- Lets the wearer of an arm support set, by finger, the angle at which its help peaks. It turns an adjusting screw about 17 turns from end to end.
- Datum: the flat top of the shoulder base, on the screw's axis.
- The screw's plain end is 4.38 mm across and stands 10 mm above the datum. A flat 0.5 mm deep covers its top 8 mm.
- A wave washer under the knob needs a gap of 0.9 mm.
- It is turned only with the arm lowered and the support held still. Torque to turn: about 0.15 N m.
- With the arm overhead, the support's edge comes within 11 mm of the axis. From 23 mm above the datum it steps closer.
- Handled with sweaty or gloved fingers, in a dusty plant.
- 2,000 a year.

The passing edge sets the diameter. At 19 mm the knob keeps 11 − 9.5 = 1.5 mm clear, and its top, 14.9 mm above the base, stays well below the step. At that radius 0.15 N m takes 0.15 / 0.0095 = 16 N at the rim, which two fingers manage. Twelve flutes, 0.6 mm deep, stop them slipping.

It is turned from 6061-T6 bar, fluted on the mill and anodised against sweat. The 4.5 mm bore is blind, so the top stays closed to dust. It is 11 mm deep and the screw enters 9.1 mm, so the knob rests on its washer and not on the screw's end.

An M3 set screw, 5 mm above the lower face, bears on the flat and carries the torque. Its hole lies midway between two flutes, where it cuts into them least.

The part in build123d (millimetres):

```python
"""Knob. z = 0 is its lower face, 0.9 mm above the flat top of the shoulder base; z points up, away from the base."""

from build123d import *

JOURNAL_HOLE = 4.5
KNOB_D, KNOB_HIGH, KNOB_BORE, KNOB_GRUB, FLUTES, FLUTE_D, FLUTE_DEEP = 19, 14, 11, 5, 12, 4, 0.6
ON_FLOOR = (Align.CENTER, Align.CENTER, Align.MIN)
ALONG_X = Rot(0, 90, 0)

with BuildPart() as knob:
    Cylinder(KNOB_D / 2, KNOB_HIGH, align=ON_FLOOR)
    chamfer(knob.edges().filter_by(GeomType.CIRCLE), 0.4)
    with PolarLocations(KNOB_D / 2 + FLUTE_D / 2 - FLUTE_DEEP, FLUTES, 180 / FLUTES):
        Hole(FLUTE_D / 2)
    Cylinder(JOURNAL_HOLE / 2, KNOB_BORE, align=ON_FLOOR, mode=Mode.SUBTRACT)
    with Locations(Pos(0, 0, KNOB_GRUB) * ALONG_X):
        Cylinder(3 / 2, KNOB_D, align=ON_FLOOR, mode=Mode.SUBTRACT)

result = knob.part
```
